Design the floor leg of a wheeled hoist that catches a falling robot. Each hoist has two legs, left and right, and we make 100 hoists a year. A swivel castor with a flat head 46 mm across goes under each end, held by an M10 screw from above. The castor axes are 815 mm apart, and their heads are 82 mm above the floor. A cross beam meets the leg's inner side through a steel plate, 110 mm long and 70 mm high, centred 575 mm behind the front castor. In the worst catch the front castor pushes up with 820 N. The hoist is rolled over thresholds and kicked, always indoors. No sharp or open end may be left at foot level.

Between the front castor and the edge of the beam's plate there are 520 mm of free leg, so 820 N bends it with 426 N m. A box tube of 50 × 30 × 2 mm, laid flat, then carries about 149 MPa. S235 yields at 235, so it holds without a thicker wall.

Laying the tube flat makes sense for two reasons. The 50 mm face has 42 mm of flat between its round corners, which seats nearly all of the 46 mm castor head, and a leg only 30 mm high keeps the hoist low.

The tube is sawn to 875 mm, which leaves 30 mm beyond each castor axis, so the heads don't overhang the ends. At each axis a 10.5 mm hole goes through both walls for the M10 screw. The ends stay square and open for standard 50 × 30 plugs.

Inside the tube, a sleeve round each screw keeps the walls from being crushed. Mild steel welds readily to the beam's plate, and powder coat after welding covers the joint as well. The leg is the same from either side, so one kind serves left and right.

The part in FreeCAD (millimetres):

```python
"""Hoist leg. Y points backward, and Y = 0 lies 215 mm behind the front castor's axis. Z points up from the tube's mid-height."""

import FreeCAD as App
import Part
from FreeCAD import Vector

CLEARANCE = {2: 2.4, 2.5: 2.9, 3: 3.4, 4: 4.5, 5: 5.5, 6: 6.6, 8: 9, 10: 10.5, 12: 12.5}
LEG_FRONT = -245
LEG_BACK = 630
LEG_SECTION = (50, 30, 2)
CASTOR_IN = 30
DOWN = Vector(0, 0, -1)


def drilled(shape, places, d, depth):
    return shape.cut([Part.makeCylinder(d / 2, depth, p, DOWN) for p in places])


def rounded_bar(w, h, r, front, back):
    bar = Part.makeBox(w, back - front, h, Vector(-w / 2, front, -h / 2))
    edges = [e for e in bar.Edges if abs(e.BoundBox.YLength - (back - front)) < 0.01]
    return bar.makeFillet(r, edges)


def box_section(section, front, back):
    w, h, wall = section
    outside = rounded_bar(w, h, 2 * wall, front, back)
    inside = rounded_bar(w - 2 * wall, h - 2 * wall, wall, front, back)
    return outside.cut(inside)


def castor_holes():
    return [Vector(0, y, LEG_SECTION[1] / 2) for y in (LEG_FRONT + CASTOR_IN, LEG_BACK - CASTOR_IN)]


leg = box_section(LEG_SECTION, LEG_FRONT, LEG_BACK)
leg = drilled(leg, castor_holes(), CLEARANCE[10], LEG_SECTION[1])

result = leg
Part.show(result)
```
